A telegraph relay's return spring is tightened by a nut that moves down inside a slotted column. This part drives the nut from a finger knob.

Heights are from the column's seat:
- Column bore: 4.2 mm from 2.5 to 10 mm, then 8 mm up to 43 mm.
- The nut is 10 mm long, threaded M4 × 0.5 and kept from turning. It needs 17 mm of travel, from its lowest position on the floor at 10 mm to a stop at the top.
- A cap closes the column: 11 mm recess up to 44.5 mm, then a 5.5 mm hole to 49.1 mm.
- The knob seats at 51.1 mm. It has a 4 mm square socket, 4 mm deep, and an M2.5 screw from above.
- The spring pulls the nut up with 1.1 N at most.
- Torque at either stop: 0.5 N m.
- 200 a year.

The torque at the stops is the real load; the spring's 1.1 N is nothing. Free-cutting steel suits a long thread turned on a lathe. Its 3.35 mm core sees 16 × 500 / (π × 3.35³) = 68 MPa in shear.

The thread runs from 8.5 to 37 mm, so the nut is still fully engaged when it lands on the floor. At 37 mm a 7.5 mm collar stops it, which gives the 17 mm. The collar's upper face bears under the cap, where the spring's pull holds it. The 3.2 mm heel ends 0.5 mm above the bottom of the bore, so the screw cannot bind between the two.

A 5.42 mm neck turns in the cap's hole. Its shoulder seats the knob, and a 3.9 mm square, 3.5 mm long, drives it. The M2.5 thread goes 6.5 mm down the middle.

The model, in OpenSCAD:

```openscad
// Lead screw.

$fn = 96;
eps = 0.01;

M2_5 = [2.5, 0.45];
LEAD_THREAD = [4, 0.5];
RELIEF = [[0.4, 0.9], [0.45, 0.9], [0.5, 0.9], [0.7, 1.1], [0.8, 1.3]];  // width of a thread's relief, by pitch
COLUMN_H = 39.5;
COLUMN_FLOOR = 2.5;
CAP_RECESS = 5;
HEEL_Z = COLUMN_FLOOR + 0.5;  // the lead screw's end float
CAP_H = 9.6;
NECK_D = 5.5;
NECK_SHOWN = 2;
COLLAR_D = 7.5;
COLLAR_Z = 37;
SQUARE = 4;
SQUARE_L = 3.5;
HEEL_D = 3.2;
HEEL_L = 5.5;
KNOB_TAP = 6.5;
KNOB_SEAT = COLUMN_H + CAP_H + NECK_SHOWN;

r = LEAD_THREAD[0] / 2;
pitch = LEAD_THREAD[1];
root = r - 0.65 * pitch;
relief = lookup(pitch, RELIEF);

// The spring holds its collar up against the cap, and its heel clear of the column's floor
under_cap = COLUMN_H + CAP_RECESS;
top = KNOB_SEAT + SQUARE_L;
neck = (NECK_D - 0.08) / 2;
heel_top = HEEL_Z + HEEL_L;

module screw() {
    rotate_extrude()
        polygon([
            [0, HEEL_Z],
            [HEEL_D / 2, HEEL_Z],
            [HEEL_D / 2, heel_top],
            [r, heel_top + 0.65 * pitch],
            [r, COLLAR_Z - relief],
            [root, COLLAR_Z - relief],
            [root, COLLAR_Z],
            [COLLAR_D / 2, COLLAR_Z],
            [COLLAR_D / 2, under_cap],
            [neck, under_cap],
            [neck, top],
            [0, top],
        ]);
}

module around_square() {
    translate([0, 0, KNOB_SEAT])
        linear_extrude(SQUARE_L + eps)
            difference() {
                circle(r = NECK_D);
                square(SQUARE - 0.1, center = true);
            }
}

// a blind hole with the drill's point
module tap_hole() {
    rotate_extrude()
        polygon([
            [0, top + eps],
            [M2_5[0] / 2, top + eps],
            [M2_5[0] / 2, top - KNOB_TAP],
            [0, top - KNOB_TAP - 0.3 * M2_5[0]],
        ]);
}

difference() {
    screw();
    around_square();
    tap_hole();
}
```
